The inlet end of a pleated filter element has to be shut off, so that liquid can reach the core only through the membrane. That is this part's whole job.

Set the datum on the plane where the core (29 mm outside, 23 mm bore) and the cage (57 mm outside, 53 mm bore) end. The pleats fill 29.4 to 51.2 mm diameter between them and end level with them. All three are to be fused on, with the pleats sunk 1.5 mm into the part.

Behind the datum, the inlet hub with its 14.2 mm bore opens at 11 mm; leave the incoming resist at least 143 mm² to turn outward. Guide ribs in the housing stand on a 58.7 mm circle, and the element is slid in between them.

Expect 5.2 bar on the outer face, photoresist and its solvents, and 50,000 pieces a year.

PP withstands the solvents and fuses to a core and cage of the same plastic. The cap is a simple two-plate injection moulding.

The melt is kept apart from the strength. A ring 1.5 mm high, fitting between core and cage with at least 0.1 mm to spare on each side, stands nearest the heater and melts through. The pleats sink into it until core and cage stop on the disc, and the displaced melt fuses around them.

The disc is 3 mm thick. Over the core's open bore it sees about 0.75 × 0.52 × 11.5² / 3² = 5.7 MPa. It leaves 8 mm to the hub, which is 2π × 7.1 × 8 = 357 mm² for the flow to turn.

Its 58 mm diameter gives 0.35 mm a side within the guide ribs. A 1.5 mm radius on the back edge helps it slide in.

The model, in build123d:

```python
"""Closed end cap. A disc whose raised land stands nearest the heater and melts through. The pleats sink into it until core and cage
meet the disc, on z = 0; the melt that they displace fuses round all three."""

from math import radians, tan
from build123d import *

SHORT_DRAFT = 2  # degrees, on the disc's rim and the land
POT_H = 1.5
CORE_R = 14.5
CAGE_R, CAGE_WALL = 28.5, 2
END_R, END_T, END_EDGE, LAND_PLAY = 29, 3, 1.5, 0.1
DOWN = (Align.CENTER, Align.CENTER, Align.MAX)


def lean(height, angle=SHORT_DRAFT):
    return height * tan(radians(angle))


def ring(inner, outer, z, height):
    """A drafted ring wall with its root at z; a negative height hangs down."""
    side = lean(abs(height))
    with BuildPart() as wall:
        with BuildSketch(Plane.XZ):
            Polygon((inner, z), (outer, z), (outer - side, z + height), (inner + side, z + height), align=None)
        revolve()
    return wall.part


with BuildPart() as disc:
    Cone(END_R - lean(END_T), END_R, END_T, align=DOWN)
    fillet(disc.edges().sort_by(Axis.Z)[0], END_EDGE)
    add(ring(CORE_R + LAND_PLAY, CAGE_R - CAGE_WALL - LAND_PLAY, 0, POT_H))

result = disc.part
```
